- 25 a year, one on each guide rail.
- Stops a motor-driven carriage at the near end of its travel. It goes on after the carriage has been run onto the rail, so it must be fitted from the side.
- Mounting face: upright side of a bar 25.4 high, with two M6 threads 16 apart along the rail at mid height.
- A rubber buffer, 15 in diameter, comes along the rail. Its axis is 15.2 out from the face and 8.2 above mid height. Worst push 1,740 N.
- An inductive sensor on the carriage passes with its tip 17 out from the face, 10.2 above mid height. It must detect the stop and never touch it.

The sensor passes 17 mm from the mounting face, so the block may stand 15 out and leaves a 2 mm gap. Its top edge lies only 0.8 above the sensor's axis, so detection is to be tried. That also means that only about a third of the buffer lands on it, which I accept for an occasional stop.

A small block of 6061, 36 x 22 x 15, is enough. The push acts about 12 from the face and tips the block with 21 N m; over its 36 mm length this puts some 700 N on the far M6 screw, well below its preload. Both heads sink into counterbores 7 deep, so nothing reaches toward the sensor, and 8 mm remains under them.

It is milled on a carrier with 2 mm corners, then turned over and faced. Tumbling breaks the edges before paint.

CAD program (build123d, mm):

```python
"""Stop dog, drawn lying on its mounting face: x along the rail, y up, z out from the bar; origin at mid height between the screws."""

from build123d import *

UP = (Align.CENTER, Align.CENTER, Align.MIN)
CUT = Mode.SUBTRACT
CLEARANCE = {3: 3.4, 4: 4.5, 5: 5.5, 6: 6.6, 8: 9, 10: 11}
COUNTERBORE = {4: 8, 5: 9.5, 6: 11, 8: 14}
DOG_T, DOG_H, DOG_L, DOG_HOLES, DOG_GRIP = 15, 22, 36, (-8, 8), 8


def rod(d, z0, z1, places=(Location(),), mode=Mode.ADD):
    with Locations(*[p * Pos(0, 0, min(z0, z1)) for p in places]):
        Cylinder(d / 2, abs(z1 - z0), align=UP, mode=mode)


def hole(d, z0, z1, places=(Location(),)):
    rod(d, z0, z1, places, CUT)


def clear(places, d, grip, sunk=0):
    """Clearance holes over a joint face, with a counterbore from the grip on."""
    hole(CLEARANCE[d], 0, grip, places)
    if sunk:
        hole(COUNTERBORE[d], grip, grip + sunk, places)


def slab(plane, x0, x1, y0, y1, r, z0, z1, mode=Mode.ADD):
    """A rectangle with round corners on a plane, from z0 to z1 along its normal."""
    with BuildSketch(plane.offset(min(z0, z1))) as outline:
        with Locations(((x0 + x1) / 2, (y0 + y1) / 2)):
            RectangleRounded(abs(x1 - x0), abs(y1 - y0), r)
    extrude(outline.sketch, amount=abs(z1 - z0), dir=plane.z_dir, mode=mode)


with BuildPart() as dog:
    slab(Plane.XY, -DOG_L / 2, DOG_L / 2, -DOG_H / 2, DOG_H / 2, 2, 0, DOG_T)
    clear([Pos(x, 0, 0) for x in DOG_HOLES], 6, DOG_GRIP, DOG_T)

result = dog.part
```
